- End piece of a fire hose that hangs under a drone; it leads water up into the aircraft and lets the hose turn endlessly.
- Datum: top face of a steel support shoe, z up.
- Shoe: 5 thick with a 45.4 bore. It carries the hose, and must stay on this part when both are dropped together.
- Above: a stainless liner, bore 40, from z 5.3 to 13.3. Between shoe and liner there is room 53 across.
- Hose: 40 bore, 48 outside, crimped on from below.
- Load: 1,620 N of hose and 1,005 N of water, sometimes slanting. 8 bar, watertight.
- It must plug in by hand and drop out freely.
- 100 a year.

Everything here is round, so it is turned from brass, which runs well on stainless steel and stands water.

A 52 mm flange, 4 thick, carries the 2,625 N through a 1 mm PTFE-faced washer on the shoe. The washer's 505 mm² see 5 MPa. Under the shoe, a groove for a retaining ring keeps it on the tail.

The spigot seals on an O-ring of 2 mm cord, squeezed to 1.6. A long close spigot would wedge when the hose pulls at a slant. So only two lands, each 0.75 wide, come near the liner. They are 39.7 across and 39.92 from corner to corner, less than the 40 bore, so the tail can roll out at any tilt.

Below, a 45 mm body ends in a shoulder for the hose. The last 46 mm fit the hose's 40 bore, with three grooves, 1 deep, for the crimped rubber to grip. The water way is 30 mm.

The part in build123d (millimetres):

```python
"""Swivel tail. Plugs into the elbow's liner, and turns there on an O-ring; its ribbed tail takes a 40 mm hose. z = 0 is the flange's top.

Only two narrow lands touch the liner. They measure 39.92 from corner to corner, less than its bore, so that under a slanting pull the tail rolls out and can't wedge."""

from build123d import *

ELBOW_BOTTOM = -387
HOSE_BORE = 40
FERRULE_Z = -424
TAIL_D, TAIL_FLANGE_D, TAIL_FLANGE_T, TAIL_SPIGOT_D, TAIL_SPIGOT_L, TAIL_BORE, TAIL_END = 45, 52, 4, 40, 7.5, 30, -470
THRUST_T = 1
GATE_PLAY = 0.3
SHOE_T = 5
CLIP_T = 1
CLIP_GROOVE = 0.7
TAIL_FLOAT = 0.3  # end play of the swivel
GATE_TOP = ELBOW_BOTTOM - GATE_PLAY
TAIL_Z = GATE_TOP + SHOE_T + THRUST_T + TAIL_FLANGE_T


def centred(size, at=0):
    return at - size / 2, at + size / 2


def outline(points, plane=Plane.XY):
    """A sketch through corners (u, v) or (u, v, radius)."""
    with BuildSketch() as sketch:
        with BuildLine():
            Polyline(*[p[:2] for p in points], close=True)
        make_face()
        for u, v, radius in (p for p in points if len(p) == 3):
            fillet(sketch.vertices().sort_by_distance((u, v, 0))[0], radius)
    face = sketch.sketch.face()
    return plane * (face if face.normal_at().Z > 0 else -face)


def turned(points):
    """A round piece from its half section (radius, z)."""
    with BuildPart() as piece:
        revolve(outline(points, Plane.XZ), Axis.Z)
    return piece.part


def groove(r, middle, width, depth):
    """Corners of a groove in a rising profile."""
    return [(r, middle - width / 2), (r - depth, middle - width / 2), (r - depth, middle + width / 2), (r, middle + width / 2)]


SEAL_GROOVE = 2.65
SEAL_DEPTH = 1.6
TAIL_SEAL_Z = 4.1
TAIL_LAND, TAIL_PLAY = 0.75, 0.3
CLIP_Z = -TAIL_FLANGE_T - THRUST_T - SHOE_T - TAIL_FLOAT - CLIP_T

r, spigot, hose, shoulder, end = TAIL_D / 2, (TAIL_SPIGOT_D - TAIL_PLAY) / 2, HOSE_BORE / 2, FERRULE_Z - TAIL_Z, TAIL_END - TAIL_Z
(low, high), root = centred(SEAL_GROOVE + 2 * TAIL_LAND, TAIL_SEAL_Z), TAIL_SPIGOT_D / 2 - SEAL_DEPTH
ribs = [p for k in (1, 2, 3) for p in groove(hose, end + 11 * k, 4, 1)]

result = turned([(TAIL_BORE / 2, end), (hose - 1.5, end), (hose, end + 4), *ribs, (hose, shoulder), (r, shoulder), *groove(r, shoulder + 15, 8, 2), *groove(r, CLIP_Z + CLIP_T / 2, CLIP_T + 0.1, CLIP_GROOVE),
               (r, -TAIL_FLANGE_T), (TAIL_FLANGE_D / 2, -TAIL_FLANGE_T), (TAIL_FLANGE_D / 2, 0), (root, 0), (root, low), (spigot, low), *groove(spigot, TAIL_SEAL_Z, SEAL_GROOVE, spigot - root),
               (spigot, high), (spigot - 1, TAIL_SPIGOT_L), (TAIL_BORE / 2, TAIL_SPIGOT_L)])
```
